Four pot magnets hold a probe positioner's foot to a steel platen, and each needs a housing that leads the flux of its magnet into the platen. The magnet is a disc 9 mm across and 3 mm thick; the housing is bonded into a blind pocket in aluminium, 14 mm across and 6.3 mm deep, and must stay 0.1 mm behind the sole, so that the sole alone touches. Each should pull about 48 N, the foot is slid about by hand and wiped with isopropanol, and 300 units a year take 1,200 housings.

A steel cup brings the magnet's back pole round to the platen, so that both poles pull. It is turned from free-cutting steel, which carries flux well, and nickel-plated against rust. The outside is 13.9 mm, which leaves 0.05 mm all round for adhesive. An 11 mm bore keeps the wall 1 mm from the magnet, over three times the 0.3 mm of air on the way through the platen, so most of the flux takes the useful path. The rim's area, π/4 x (13.9² - 11²) = 57 mm², comes close to the magnet's 64 mm². The 2.9 mm floor offers π x 9 x 2.9 = 82 mm² where the flux turns outward, so it is no bottleneck. A seat 9.1 mm across and 0.5 mm deep centres the magnet, whose face ends 0.1 mm behind the rim, safe from knocks on the platen.

The model, in build123d:

```python
"""Magnet cup. The rim lies on z = 0; the magnet is centred by a shallow seat."""

from build123d import *

MAGNET_D = 9
MAGNET_SEAT = 3.1
CUP_D = 13.9
CUP_H = 6
CUP_BORE = 11
CUP_SEAT = 0.5
GLUE_PLAY = 0.1


def profile(points, plane=Plane.XY):
    with BuildSketch(plane, mode=Mode.PRIVATE) as outline:
        with BuildLine():
            Polyline(*points, close=True)
        make_face()
    return outline.sketch


def turned(points):
    revolve(profile(points, Plane.XZ), Axis.Z)


seat = (MAGNET_D + GLUE_PLAY) / 2
with BuildPart() as cup:
    turned([(0, -CUP_H), (CUP_D / 2 - 0.4, -CUP_H), (CUP_D / 2, 0.4 - CUP_H), (CUP_D / 2, 0), (CUP_BORE / 2, 0),
            (CUP_BORE / 2, CUP_SEAT - MAGNET_SEAT), (seat, CUP_SEAT - MAGNET_SEAT), (seat, -MAGNET_SEAT), (0, -MAGNET_SEAT)])

result = cup.part
```
